The jaw of an angular gripper turns a piston's stroke into a 90 degree swing. Origin at its pivot, y inward, z toward the fingertip, jaw parallel.

- It is locked to a 9.93 mm pivot pin, whose flat at mid width faces outward.
- It swings in a slot 19 mm wide, over a pocket whose floor is 28.5 mm below the pivot. Open, it must stay under a plate 22.5 mm above the pivot, and over a block 9.15 mm below it.
- It is driven by an 8 × 18 mm roller that moves along z at y = 14: z = −20.1 at 1.5 degrees past parallel, −18.7 at parallel, +11.6 at 90 degrees open. A central driver head, 7 mm thick and rounded at 7 mm radius, carries the roller.
- A finger with a 19 mm channel, closed at z = 73 with 4.5 mm corner radii, sits on y = 1, with M10 screws at z = 37 and 61 and a 5 mm dowel at 49.
- Loads: 1.7 kN at the roller, 320 N outward at z = 88.
- 600 a year, 5 million cycles.

One straight track meets all three roller positions: 63 degrees from level, its middle line 4 mm from the pivot. At parallel it gives a lever of 50.6 mm, so the jaw grips hard where it meets the work.

The roller presses with 1.7 kN on about 10 mm of track, some 1,270 MPa. That needs case-hardened 16MnCr5 with a ground track, 8.05 mm wide. The lobe round it leaves about 3.5 mm of wall. A flat at y = 21.6, with 2.9 mm of wall behind it, keeps it under the plate when open.

A 7.4 mm gap forks the lobe round the driver's head. Both tines share the roller, so the load stays central.

The jaw is milled, with pivot, track, fork and all the outline but the tang's outer face in one set-up, and is 18.92 mm wide, so the slot's walls guide it. That face, with its 0.5 mm root, is milled from outside, like the finger's holes. The hub's 9 mm radius passes over the block. An M4 set screw from outside meets the pin's flat. The tang is 16 mm thick, which gives the M10 threads their full length. Its two upper corners, at z = 70 on the side faces, have 1.5 mm chamfers, milled from outside too. With the other edges' 0.3 mm they would run about 0.12 mm into the rounds at the channel's end, and the finger couldn't seat; now they clear them by 0.04 mm, as the tang's sides clear the channel.

CAD program (CadQuery, mm):

```python
"""Jaw."""

from math import cos, radians, sin, sqrt
import cadquery as cq

EDGE, FINE_EDGE = 0.5, 0.3  # broken edges and lead-ins
ROOT_R = 0.5  # root of the tang
PRESS = 0.01  # the dowel's hole is finished this much under its size
SLOT_W = 19
PIVOT_D = 10  # the pivot takes about 2 kN while the jaw grips
JAW_SHUT = -1.5
CAM_ARM = 14  # from the pivot to the line that the drive pin travels on
TRACK_SLOPE = -63  # degrees from level with the jaws parallel
TRACK_OFFSET = 4  # the track's middle line passes the pivot at this distance
TRACK_W, TRACK_SPARE = 8.05, 0.3


def pin_height(jaw_angle):
    """Height of the drive pins over the pivots. The lever is 51 mm at the grip and 14 mm in mid swing."""
    slope = radians(TRACK_SLOPE + jaw_angle)
    return (TRACK_OFFSET + CAM_ARM * sin(slope)) / cos(slope)


TRACK_NEAR = sqrt(CAM_ARM**2 - TRACK_OFFSET**2) - TRACK_SPARE
TRACK_FAR = sqrt(CAM_ARM**2 + pin_height(JAW_SHUT) ** 2 - TRACK_OFFSET**2) + TRACK_SPARE
JAW_W = SLOT_W - 0.08
HUB_R = 9
LOBE_R, JAW_FILLET = 7.5, 4.5
LOBE_REACH = 21.6  # a flat on the lobe clears the shield plate with the jaws open
SHOULDER_Z, SHOULDER_CHAMFER = 26, 1.5
TANG_OUT, TANG_IN, TANG_Z, TANG_CHAMFER = 1, 17, 70, 1
TANG_CORNER = 1.5  # chamfers that clear the rounds at the end of the finger's channel
FORK_W, FORK_FLOOR, FORK_ANGLE = 7.4, 6.6, -45  # the gap for the driver's head, square-cornered as the disc cutter leaves it
FINGER_M = 10
FINGER_SCREW_Z = (37, 61)
FINGER_DOWEL_Z = sum(FINGER_SCREW_Z) / 2
FINGER_DOWEL_D, FINGER_DOWEL_L, FINGER_DOWEL_OUT = 5, 16, 5
DOWEL_SEAT_L, DOWEL_VENT_D = FINGER_DOWEL_L - FINGER_DOWEL_OUT, 3  # the dowel stops on the floor of its seat
SET_SCREW_M = 4


def track_point(along, aside=0):
    """A point of the jaw's side face, given along its track and across it."""
    slope = radians(TRACK_SLOPE)
    across = TRACK_OFFSET + aside
    return along * cos(slope) - across * sin(slope), along * sin(slope) + across * cos(slope)


brow = track_point((TANG_IN - track_point(0, LOBE_R)[0]) / cos(radians(TRACK_SLOPE)), LOBE_R)
crotch = track_point(sqrt(HUB_R**2 - (TRACK_OFFSET - LOBE_R) ** 2), -LOBE_R)


def jaw_outline():
    """The jaw from the side: hub, neck, tang and cam lobe."""
    return (
        cq.Workplane("YZ", origin=(-JAW_W / 2, 0, 0))
        .polyline([
            track_point(TRACK_FAR, LOBE_R), brow, (TANG_IN, TANG_Z - TANG_CHAMFER), (TANG_IN - TANG_CHAMFER, TANG_Z),
            (TANG_OUT + TANG_CHAMFER, TANG_Z), (TANG_OUT, TANG_Z - TANG_CHAMFER), (TANG_OUT, SHOULDER_Z),
            (SHOULDER_CHAMFER - HUB_R, SHOULDER_Z), (-HUB_R, SHOULDER_Z - SHOULDER_CHAMFER), (-HUB_R, 0)])
        .threePointArc((-HUB_R * sqrt(0.5), -HUB_R * sqrt(0.5)), crotch)
        .lineTo(*track_point(TRACK_FAR, -LOBE_R))
        .threePointArc(track_point(TRACK_FAR + LOBE_R), track_point(TRACK_FAR, LOBE_R))
        .close()
    )


jaw = (
    jaw_outline()
    .pushPoints([track_point((TRACK_NEAR + TRACK_FAR) / 2)])
    .slot2D(TRACK_FAR - TRACK_NEAR + TRACK_W, TRACK_W, TRACK_SLOPE)
    .extrude(JAW_W)
    .intersect(cq.Workplane("XY").box(2 * JAW_W, 2 * LOBE_REACH, 3 * TANG_Z))
)
jaw = (
    jaw.edges("|X")
    .edges(cq.selectors.NearestToPointSelector((0, *crotch)) + cq.selectors.NearestToPointSelector((0, *brow)))
    .fillet(JAW_FILLET)
)
jaw = jaw.edges("|X").edges(cq.selectors.NearestToPointSelector((0, TANG_OUT, SHOULDER_Z))).fillet(ROOT_R)
jaw = jaw.faces("<X or >X").edges().chamfer(FINE_EDGE)

# the tang's chamfered upper corners
corner = (
    cq.Workplane("XZ")
    .polyline([(JAW_W / 2 - TANG_CORNER, TANG_Z), (JAW_W / 2, TANG_Z), (JAW_W / 2, TANG_Z - TANG_CORNER)])
    .close()
    .extrude(TANG_Z, both=True)
)
jaw = jaw.cut(corner).cut(corner.mirror("YZ"))

for side in (">X", "<X"):
    jaw = jaw.faces(side).workplane(origin=(0, 0, 0)).cskHole(PIVOT_D, PIVOT_D + 2 * EDGE, 90)

# the fork
fork = (
    cq.Workplane("XY")
    .box(FORK_W, TANG_Z, TANG_Z, centered=(True, False, True))
    .translate((0, FORK_FLOOR, 0))
    .rotate((0, 0, 0), (1, 0, 0), FORK_ANGLE)
)
jaw = jaw.cut(fork)

# finger mount: two M10 threads and a dowel hole
tang_face = cq.Workplane("XZ", origin=(0, TANG_OUT, 0))
jaw = (
    jaw.copyWorkplane(tang_face)
    .pushPoints([(0, z) for z in FINGER_SCREW_Z])
    .hole(FINGER_M)
    .pushPoints([(0, FINGER_DOWEL_Z)])
    .cskHole(FINGER_DOWEL_D - PRESS, FINGER_DOWEL_D + 2 * EDGE, 90, depth=DOWEL_SEAT_L)
    .pushPoints([(0, FINGER_DOWEL_Z)])
    .hole(DOWEL_VENT_D)
)
jaw = (
    jaw.copyWorkplane(cq.Workplane("XZ", origin=(0, -HUB_R, 0)))
    .pushPoints([(0, 0)])
    .cskHole(SET_SCREW_M, SET_SCREW_M + 2 * EDGE, 90, depth=HUB_R)
)

result = jaw
```
